- One of 13 equal plates that cut the arc of a 277 V, 10 kA circuit breaker into short arcs in series and cool them.
- Stack: plates at 1.8 mm pitch, insulated from each other, between two fibre cheeks.
- Cheeks: 1 mm thick, 14 mm high, inner faces 11.4 mm apart. Each has a slot per plate, 4.1 mm high and 0.86 mm wide, at mid-height; the plates must hold the cheeks on.
- Case: pocket 14.2 mm high; walls 15 mm apart, outside the cheeks.
- The arc arrives from above, in the middle of the width, and must be drawn in.
- Ambient -25 to 55 °C, no maintenance.
- 2.6 million a year.

An arc is attracted by steel, so the plates are steel strip, nickel plated against rust. With 2.6 million a year, each must be a single blank from a die.

The plate fills the space between the cheeks: 11.4 mm wide and 14 mm high. At 0.76 mm thick it fits the slots and leaves 1.04 mm of air to the next plate, room for a short arc.

A V is cut into the upper edge, about 8 mm wide at the mouth and 7 mm deep. Steel then stands on both sides of the arriving arc, and its field pulls it down to the root. The root is rounded, and below it 7 mm of full-width plate remain to take the heat.

A tab 4 mm high on each side passes through the cheek. Its end is spread to 5 mm after assembly, which locks the stack without rivets. The heads stand out 0.6 mm and stay 0.2 mm off the case.

The part in FreeCAD (millimetres):

```python
"""Splitter. With its tabs spread over the cheeks."""

import math

import FreeCAD as App
import Part
from FreeCAD import Vector

SPLITTER_T = 0.76
CHUTE_H = 14
CHUTE_HALF = 5.7
CHEEK_T = 1
TAB = 4
TAB_HEAD = (5, 0.6)


def outline(*corners):
    """A polygon; a third number rounds that corner."""
    points = [Vector(c[0], c[1], 0) for c in corners]
    bends = []  # the points where each corner begins and ends, with an arc's middle between
    for i, corner in enumerate(corners):
        point = points[i]
        if len(corner) < 3:
            bends.append([point])
            continue
        radius = corner[2]
        back = (points[i - 1] - point).normalize()
        ahead = (points[(i + 1) % len(points)] - point).normalize()
        half = back.getAngle(ahead) / 2
        length = radius / math.tan(half)
        inward = (back + ahead).normalize()
        middle = point + inward * (radius / math.sin(half) - radius)
        bends.append([point + back * length, middle, point + ahead * length])

    edges = []
    for i, bend in enumerate(bends):
        edges.append(Part.LineSegment(bends[i - 1][-1], bend[0]).toShape())
        if len(bend) == 3:
            edges.append(Part.Arc(*bend).toShape())
    return Part.Face(Part.Wire(edges))


def symmetric(*corners):
    """The corners, followed by their mirror image in X."""
    return [*corners, *[(-x, *rest) for x, *rest in corners[::-1]]]


def splitter_edge(*tab_end):  # the V draws the arc in
    side = [(CHUTE_HALF, CHUTE_H / 2, 0.5), (CHUTE_HALF, TAB / 2), *tab_end]
    return [(0, -1, 0.8), *symmetric((3.8, CHUTE_H / 2, 0.5), *side, *[(x, -y, *rest) for x, y, *rest in side[::-1]])]


x, (width, height) = CHUTE_HALF + CHEEK_T, TAB_HEAD
profile = outline(*splitter_edge((x, TAB / 2), (x, width / 2), (x + height, width / 2, 0.4)))
profile.translate(Vector(0, 0, -SPLITTER_T / 2))

result = profile.extrude(Vector(0, 0, SPLITTER_T))
Part.show(result)
```
